A spraying drone lands on two level tubes, and this part cushions each of their four ends.

- The tube is 18 mm in diameter.
- A metal fitting, 23 mm across and centred on the tube, ends 135.5 mm from the tube's end. It must never touch the ground.
- An end plug with an 18 mm head stands 3 mm out of the tube.
- Laden, the drone puts 40 N on each end, and about 120 N in a hard landing.
- The part must stay in place on wet grass and soil, and come off by hand when it is worn.
- Yearly need: 800.

This wears out, so it should be cheap to replace and need no fasteners. A length of foam tube does that: cut to 138.5 mm and pushed on.

Its bore is 17.4 mm, 0.6 mm under the tube, so the foam grips by its own stretch and still pulls off by hand. The length fills the space from the metal fitting to the outer face of the plug's head. The fitting then stops it from creeping inward, and the plug's rim is covered.

The outside is 32 mm. That leaves a wall of about 7 mm round the tube and puts the foam 4.5 mm below the fitting, which is the travel it has before metal touches ground. Whether 120 N uses up that travel depends on the foam's grade, so I would press a sample first.

CAD program (build123d, mm):

```python
"""Skid sleeve."""

from build123d import *

LEG_Y = 100
TEE_WIDE = 23
SKID_LENGTH, SLEEVE_D, SLEEVE_BORE, PLUG_HEAD = 494, 32, 17.4, 3
SLEEVE_LENGTH = SKID_LENGTH / 2 + PLUG_HEAD - LEG_Y - TEE_WIDE / 2


def make_tube(d, wall, length):
    with BuildPart() as tube:
        with BuildSketch():
            Circle(d / 2)
            Circle(d / 2 - wall, mode=Mode.SUBTRACT)
        extrude(amount=length)
    return tube.part


bore = SLEEVE_BORE
d = SLEEVE_D
high = SLEEVE_LENGTH

result = make_tube(d, (d - bore) / 2, high)
```
